Hang a small servo under a robot's wrist link; it rolls the gripper. Distances run down the link from the wrist axis, and forward or back from the link's back face.

The link's back has a 4 mm hole at 70, with four 3.4 holes round it on a 14 circle, two of them on the link's middle line. M3 screws come through those from the front. The link's tip is rounded and ends at 85.

The servo's case is 22.8 × 12.2, centred on the link's middle line and 6 mm forward of the back face. Its ears' upper side is at 105, the case stands 18.5 above that, and the output points down. The ear screws are M2, 27.8 apart, and go in from below. The servo goes in from the front.

The hand and its part weigh 80 g and hang up to 60 mm below the ears; the link may point any way. Stalled, the servo twists with 0.18 N m. A broken hand must come off with the four M3 screws alone. Quantity: 100 a year.

A plate with two short arms does it. The plate is 4 thick and 24 wide and lies on the link's back. At the bottom it widens to 38, and arms 10 high reach forward on both sides of the servo. The ears bear against their undersides.

The slot for the case is 23.2 wide, 0.2 clear on each side, and open to the front. The M2 screws cut their own thread in 1.6 pilot holes through the full height of the arms. Stalled, the servo loads them with 0.18/0.0278 = 6.5 N each, which is little. Inner corners of 5 mm radius ease the step where the plate widens.

A 3.6 peg, 3 long, finds the link's centre hole. The four holes round it take M3 inserts, since the screws will be undone whenever a hand is changed and bare nylon threads would wear.

PA12 is tough enough for pupils' knocks. Sintering forms arms, slot and peg together, without supports or a mould.

The model, in OpenSCAD:

```openscad
/* Servo bracket. The wrist axis is at z = 0 and the link hangs toward -z; y runs backward from the robot's middle plane, and the link's back face is at y = 44. */

$fn = 96;
eps = 0.01;

DRUM_W = 40;
WRIST_DRUM_SHIFT = 2;
LEAD_IN = 0.5;
PRINT_GAP = 0.2;
WRIST_L = 70;
WRIST_T = 20;
WRIST_GAP = 2;
TOOL_PCD = 14;
TOOL_CENTRE_HOLE = 4;
BRACKET_T = 4;
BRACKET_W = 24;
BRACKET_SPAN = 38;
BRACKET_GUSSET = 6;
BRACKET_ARM_Y = 32;
BRACKET_ARM_TOP = -95;
BRACKET_ARM_H = 10;
HAND_ROUND = 1.5;
PEG_L = 3;
MG90S_DOWN = 18.5;
SERVO_L = 22.8;
SERVO_W = 12.2;
EAR_PITCH = 27.8;
TAPPING_PILOT = 1.6;
ROLL_Y = 38;

WRIST_Y = -DRUM_W / 2 + DRUM_W + WRIST_DRUM_SHIFT + WRIST_GAP;  // front face of the wrist link
BRACKET_Y = WRIST_Y + WRIST_T;
EARS_Z = BRACKET_ARM_TOP - BRACKET_ARM_H;
POCKET_L = SERVO_L + 2 * PRINT_GAP;
POCKET_W = SERVO_W + 2 * PRINT_GAP;

back = BRACKET_Y + BRACKET_T;
half = BRACKET_W / 2;
gusset_r = BRACKET_GUSSET - 1;
peg = TOOL_CENTRE_HOLE - 2 * PRINT_GAP;

module rod(d, z0, z1, at = [0, 0])
    translate([at[0], at[1], z0])
        cylinder(d = d, h = z1 - z0);

module block(x0, x1, y0, y1, z0, z1)
    translate([x0, y0, z0])
        cube([x1 - x0, y1 - y0, z1 - z0]);

// A solid of revolution about z, from [diameter, z] corners.
module turned(profile)
    rotate_extrude()
        polygon([for (p = profile) [p[0] / 2, p[1]]]);

// An x-z profile, extruded forward from the bracket's back face.
module from_back(t)
    translate([0, back, 0])
        rotate([90, 0, 0])
            linear_extrude(t)
                children();

module plate_profile() {
    translate([0, -WRIST_L])
        circle(half);
    translate([-half, EARS_Z])
        square([BRACKET_W, -WRIST_L - EARS_Z]);
    // gussets
    difference() {
        translate([-half - gusset_r, EARS_Z])
            square([2 * (half + gusset_r), BRACKET_ARM_H + gusset_r]);
        for (side = [-1, 1])
            translate([side * (half + gusset_r), BRACKET_ARM_TOP + gusset_r])
                circle(gusset_r);
    }
}

module arm_profile()
    hull() {
        translate([-BRACKET_SPAN / 2, EARS_Z])
            square([BRACKET_SPAN, BRACKET_ARM_H - HAND_ROUND]);
        for (side = [-1, 1])
            translate([side * (BRACKET_SPAN / 2 - HAND_ROUND), BRACKET_ARM_TOP - HAND_ROUND])
                circle(HAND_ROUND);
    }

difference() {
    union() {
        from_back(BRACKET_T) plate_profile();
        from_back(back - BRACKET_ARM_Y) arm_profile();

        // centring peg
        translate([0, BRACKET_Y, -WRIST_L])
            rotate([90, 0, 0])
                turned([[0, -1], [peg, -1], [peg, PEG_L - LEAD_IN], [peg - 2 * LEAD_IN, PEG_L], [0, PEG_L]]);
    }

    // servo pocket
    block(-POCKET_L / 2, POCKET_L / 2, BRACKET_ARM_Y - eps, ROLL_Y + POCKET_W / 2,
          EARS_Z - eps, EARS_Z + MG90S_DOWN + LEAD_IN);
    for (x = [-EAR_PITCH / 2, EAR_PITCH / 2])
        rod(TAPPING_PILOT, EARS_Z - eps, BRACKET_ARM_TOP + eps, [x, ROLL_Y]);

    // inserts
    translate([0, BRACKET_Y, -WRIST_L])
        rotate([90, 0, 0])
            for (a = [0 : 90 : 270])
                rotate([0, 0, a])
                    rod(4, -BRACKET_T - eps, eps, [TOOL_PCD / 2, 0]);
}
```
